At the end of the crawler's lift arms sits a block that carries camera head and lamps and joins their wiring. Datum: the head's roll axis on the block's front face; x forward, z up.

- Arm pivots: sleeves with 8 x 2 mm spigots and M5 screws, on side faces at y ±28, at (x -9, z 34) and (x -46, z 63). The lift's drive can press with 92 N with the arms level, and with 189 N straight up with them raised to 61°.
- Head collar in front: spigot 27.96 x 16, flange 58, four M4 on a 46 mm circle, on the y and z axes, O-ring 31 x 1.5. Its wires need room to x -22.
- Lamp housing: sits at z 46 from x 0 back to -34, with one M4 at x -7; its wires enter at x -21, y ±16.5. An O-ring in its underside, in a 2 mm wide groove round x -12.5 to -29.5 and y ±21.5, seals on the block.
- Supply lead: M16 x 1.5 socket from behind, with its own face seal, seat at x -40, z 32.

The plugs joining these wires must lie dry inside, at 10 m depth. Lift down, it drops between walls 78 mm apart. Yearly need: 200.

Three sets of wires meet here, so I design the block round a dry room for their plugs. A well of 14 x 40 mm, 24 deep, opens in the top shelf, where it is easy to reach, and the lamp housing becomes its lid. The lead's socket breaks into it from behind, and a 9 mm hole leads down to the collar's bore.

That bore is 28 mm and 22 deep in a body 26 thick, so 4 mm of metal closes it, and 2.5 mm where the 9 mm hole cuts into its floor. An O-ring groove surrounds it on the front face.

A wall as wide as the block rises behind the shelf to reach the upper pivots. At 56 mm the block is as wide as the sleeves ask and leaves 11 mm to each wall. The lower corners are well rounded, and three shallow cooling flutes run along each side.

At 200 a year it is milled from 6061-T6: side outline first, then the front, then the shelf. It stays light at the end of the arms.

The part in CadQuery (millimetres):

```python
"""Carrier."""

from math import radians, tan
import cadquery as cq

X = (1, 0, 0)
BACK = (-1, 0, 0)
DOWN = (0, 0, -1)
PITCH = {2: 0.4, 2.5: 0.45, 3: 0.5, 4: 0.7, 5: 0.8, 6: 1, 8: 1.25}
TAP_DRILL = {2: 1.6, 2.5: 2.05, 3: 2.5, 4: 3.3, 5: 4.2, 6: 5, 8: 6.8}
GROOVES = {2: (2.7, 1.5), 1.5: (2, 1.15)}  # O-ring cord: width and depth of its groove
LEAD_IN = 0.4
END_PLAY = 0.2
DECK_R = 6.5
LIFT_AT = (-72, 187)
GUIDE_AT = (-35, 158)
SLEEVE_SPIGOT = (8, 2)
GUIDE_PIN = (-9, 34)
LIFT_PIN = (GUIDE_PIN[0] + LIFT_AT[0] - GUIDE_AT[0], GUIDE_PIN[1] + LIFT_AT[1] - GUIDE_AT[1])
CARRIER_Y, CARRIER_T, CARRIER_REAR, CARRIER_R, EAR_R = 28, 26, -40, 29, 9
SHELF_Z, POD_REAR, LEAD_Z = 46, -34, 32
FIN_R, FIN_DEPTH, FIN_Z = 3, 2, (-6, 3, 12)
WELL_X, WELL_SIZE, WELL_DEPTH = -21, (14, 40), 24
POD_SCREW_X = -7
COLLAR_PCD = 46
COLLAR_SPIGOT = (28, 16)
COLLAR_RING = 31
SOCKET_DEPTH = 22


def turned(outline, points, along):
    """Solids of revolution that start at the points; the outline is (radius, depth)."""
    tool = cq.Workplane("XZ").polyline(outline).close().revolve(360, (0, 0), (0, 1)).val()
    return cq.Compound.makeCompound([tool.moved(cq.Plane(p, normal=along).location) for p in points])


def drilled(points, along, d, depth, thread=0, length=0, point=118):
    """Drilled holes, opened to the thread's diameter over its length."""
    wall = [(thread / 2, 0), (thread / 2, length), (d / 2, length)] if thread else [(d / 2, 0)]
    tip = depth + d / 2 / tan(radians(point / 2))
    return turned([(0, 0), *wall, (d / 2, depth), (0, tip)], points, along)


def tapped(points, along, m, length, pitch=None):
    core = m - pitch if pitch else TAP_DRILL[m]
    pitch = pitch or PITCH[m]
    return drilled(points, along, core, round(length + 1.7 * pitch, 1), thread=m, length=length)


def seat(points, along, d, depth):
    """Bearing or spigot seats with their lead-in."""
    return turned([(0, 0), (d / 2 + LEAD_IN, 0), (d / 2, LEAD_IN), (d / 2, depth), (0, depth)], points, along)


ear_rear, ear_top = LIFT_PIN[0] - EAR_R, LIFT_PIN[1] + EAR_R
# Corners (x, z) or (x, z, radius)
side = [(0, -CARRIER_R), (0, SHELF_Z), (POD_REAR, SHELF_Z), (POD_REAR, ear_top), (ear_rear, ear_top, EAR_R - 1),
        (ear_rear, SHELF_Z + 10, 6), (CARRIER_REAR, SHELF_Z + 2, DECK_R), (CARRIER_REAR, LEAD_Z - 13),
        (-CARRIER_T, LEAD_Z - 21, DECK_R), (-CARRIER_T, -CARRIER_R)]
carrier = cq.Workplane("XZ").polyline([p[:2] for p in side]).close().extrude(CARRIER_Y, both=True)
for x, z, *radius in side:
    if radius:
        carrier = carrier.edges(cq.selectors.NearestToPointSelector((x, 0, z))).fillet(radius[0])
carrier = carrier.edges("|X and <Z").fillet(CARRIER_Y - 3)

# Cooling flutes down both sides
flutes = [(way * (CARRIER_Y + FIN_R - FIN_DEPTH), z) for way in (-1, 1) for z in FIN_Z]
carrier = carrier.cut(cq.Workplane("YZ").pushPoints(flutes).circle(FIN_R).extrude(-CARRIER_T + 2))

carrier = carrier.cut(seat([(0, 0, 0)], BACK, COLLAR_SPIGOT[0], SOCKET_DEPTH))
cord = 1.5
mean, (width, depth) = COLLAR_RING + cord, GROOVES[cord]
carrier = carrier.cut(
    cq.Workplane("YZ").circle((mean + width) / 2).circle((mean - width) / 2).extrude(-depth)
)

# The well for the plugs between the lead's socket, the lamps and the head's socket
well = (
    cq.Workplane("XY", origin=(WELL_X, 0, SHELF_Z))
    .rect(*WELL_SIZE)
    .extrude(-WELL_DEPTH)
    .edges("|Z")
    .fillet(DECK_R)
)
carrier = carrier.cut(well)

# Pivots, with bored seats for the spigots of their sleeves
for way in (-1, 1):
    pivots = [(x, way * CARRIER_Y, z) for x, z in (GUIDE_PIN, LIFT_PIN)]
    along = (0, -way, 0)
    carrier = carrier.cut(seat(pivots, along, SLEEVE_SPIGOT[0], SLEEVE_SPIGOT[1] + END_PLAY))
    carrier = carrier.cut(tapped(pivots, along, 5, 15))

# Collar screws
r = COLLAR_PCD / 2
carrier = carrier.cut(tapped([(0, r, 0), (0, 0, r), (0, -r, 0), (0, 0, -r)], BACK, 4, 8.2))
# Pod screw
carrier = carrier.cut(tapped([(POD_SCREW_X, 0, SHELF_Z)], DOWN, 4, 9.6))
# Wire way
carrier = carrier.cut(drilled([(WELL_X + 2, 0, SHELF_Z - WELL_DEPTH)], DOWN, 9, 14))
# Lead socket
carrier = carrier.cut(tapped([(CARRIER_REAR, 0, LEAD_Z)], X, 16, 15.2, pitch=1.5))

result = carrier
```
